Four long screws clamp a motor's aluminium housing between its end shields, and 24,000 are used a year. Starting under the head, each passes a 1.6 mm spring washer (6.1 mm bore, 9.9 mm outside), 7 mm of rear shield with a 6.6 mm hole, and 153 mm of housing with a 6.8 mm port. It then enters an M6 thread, 10 mm deep, in an aluminium casting. Friction at the joints must pass 47.5 N m, with the screws 95.6 mm from the axis. The joint warms by about 60 K in service, and the screws are tightened from the rear, in the open.

Friction sets the least clamping force: 47.5 N m / 95.6 mm is 497 N, which at a coefficient of 0.15 needs 830 N per screw. I tighten to about 7 kN.

Length follows from the stack. It is 161.6 mm to the thread, so a 170 mm screw engages 8.4 mm and stays 1.6 mm off the end of the thread.

I head it cold from 23MnB4 wire, chamfer the end, roll the thread and temper it to class 8.8. The shank keeps the 5.35 mm wire size, so nothing but the end is turned, and only the last 20 mm is threaded. The long shank stretches about 0.25 mm at 7 kN. Warm aluminium adds up to 0.11 mm, which raises the force to about 10 kN, or 500 MPa in the thread, below the 640 MPa yield. The washer then presses on the shield with 10 kN over 43 mm², about 235 MPa, so settling under the head is to be tested.

The head is 10 mm across and 6 mm high, with a 5 mm hexagon socket.

The end can sit 0.4 mm off centre in the port. Square at the full 6 mm, it could catch or cross the aluminium thread, out of sight, so it has a 0.6 mm chamfer at 45°, down to 4.8 mm, which leaves 7.8 mm of full thread engaged. A sharp corner between shank and head is where a crack would start, so a 0.25 mm radius joins them, which makes 5.85 mm across and passes the washer's 6.1 mm bore.

The model, in FreeCAD:

```python
"""Body screw. A through bolt with the head of ISO 4762 M6; the shank keeps the wire's size."""

import math

import FreeCAD as App
import Part
from FreeCAD import Vector

TIE_L = 170
TIE_THREAD = 20
TIE_HEAD = (10, 6)
TIE_WIRE = 5.35
TIE_KEY = 5
TIE_SOCKET = 3.3
TIE_POINT = 0.6  # chamfer that leads the end into its thread
TIE_NECK = 0.25  # radius under the head; it clears the washer's bore


def polyline(corners):
    """Edges through corners (r, z)."""
    return Part.makePolygon([Vector(r, 0, z) for r, z in corners]).Edges


head, high = TIE_HEAD[0] / 2, TIE_HEAD[1]
shank = TIE_WIRE / 2

# Half of a round shape, by corners (r, z), to revolve about z.
lower = polyline([(0, -TIE_L), (3 - TIE_POINT, -TIE_L), (3, TIE_POINT - TIE_L), (3, TIE_THREAD - TIE_L), (shank, TIE_THREAD - TIE_L), (shank, -TIE_NECK)])
bend = TIE_NECK * (1 - math.sqrt(0.5))
neck = Part.Arc(
    Vector(shank, 0, -TIE_NECK),
    Vector(shank + bend, 0, -bend),
    Vector(shank + TIE_NECK, 0, 0),
).toShape()
upper = polyline([(shank + TIE_NECK, 0), (head, 0), (head, high - 0.6), (head - 0.6, high), (0, high), (0, -TIE_L)])
section = Part.Face(Part.Wire(lower + [neck] + upper))
screw = section.revolve(Vector(0, 0, 0), Vector(0, 0, 1), 360)

corner = TIE_KEY / 2 / math.cos(math.radians(30))
hexagon = [
    Vector(corner * math.cos(math.radians(60 * i)), corner * math.sin(math.radians(60 * i)), high)
    for i in range(6)
]
socket = Part.Face(Part.makePolygon(hexagon + hexagon[:1])).extrude(Vector(0, 0, -TIE_SOCKET))

result = screw.cut(socket)
Part.show(result)
```
